- Piston rod of the hydraulic cylinder that tilts the tool of a model excavator.
- Cylinder: bore 14 mm, stroke 73 mm, 148.2 mm from pin to pin when closed.
- Along the axis from the base pin: the cylinder's floor is at 32.5 mm, and the piston resting on it is 7 mm long, threaded M4.
- At the other end an eye with its pin 9 mm from its seat, threaded M4, 6.5 mm deep.
- The rod slides through a brass gland of 6 mm bore with a nitrile O-ring.
- Pressure: 40 bar at work, 50 bar when the load forces it.
- The outer part gets sand, rain and knocks.
- 150 a year.

The seal and the weather ask for a hard, smooth, rustproof surface. So I start from bright bar in stainless 303, turn and thread the ends, grind the rod and hard-chrome it. The finished diameter is 5.96 mm, a running fit in the gland.

The length follows from the closed cylinder: 148.2 - 9 - 32.5 - 7 = 99.7 mm between shoulders.

Buckling sets the thickness. At 50 bar the piston pushes with 154 × 5 = 770 N, and the pins are 221 mm apart when it is extended. A 6 mm rod holds about 2,400 N there. A 5 mm rod would hold 1,200, too little once it has been knocked.

Both ends are M4 studs, 5.8 mm long, with a relieved neck so that piston and eye seat on the shoulder. In pull, 628 N on the 3 mm neck is 88 MPa. The two ends are alike, so the rod fits either way round.

The part in FreeCAD (millimetres):

```python
"""Tool rod. z runs along its axis toward the eye, from the shoulder at the piston; with the cylinder closed, that shoulder is 39.5 from the base pin."""

import FreeCAD as App
import Part
from FreeCAD import Vector

PITCH = {1.6: 0.35, 2: 0.4, 2.5: 0.45, 3: 0.5, 4: 0.7, 5: 0.8, 6: 1.0, 8: 1.25}
LEAD_IN = 0.3
RUN = 0.04  # play of the rod in its gland
ROD_D = 6
ROD_THREAD = 4
STUD_L = 5.8
ROD_EYE_L = 9
BASE_FLOOR = 32.5
PISTON_L = 7
CYLINDERS = {"Boom": (145, 166.5), "Stick": (168, 190.5), "Tool": (135, 148.2)}  # base pin to gland face, pin to pin when closed


def turned_piece(profile):
    """Revolves a half section (radius, z) about the z axis."""
    points = [Vector(r, 0, z) for r, z in profile]
    face = Part.Face(Part.makePolygon(points + points[:1]))
    return face.revolve(Vector(0, 0, 0), Vector(0, 0, 1), 360)


def stud(m, length, d):
    """Half section of a rod's threaded end, from its tip up to the shoulder at z = 0."""
    root, relief = m / 2 - 0.7 * PITCH[m], 1.3
    return [(0, -length), (root, -length), (m / 2, m / 2 - root - length), (m / 2, -relief), (root, -relief), (root, 0), (d / 2 - LEAD_IN, 0), (d / 2, 0.8)]


def rod_length(name):
    return CYLINDERS[name][1] - ROD_EYE_L - BASE_FLOOR - PISTON_L


name = "Tool"

end = stud(ROD_THREAD, STUD_L, ROD_D - RUN)

result = turned_piece([*end, *[(r, rod_length(name) - z) for r, z in end[::-1]]])
Part.show(result)
```
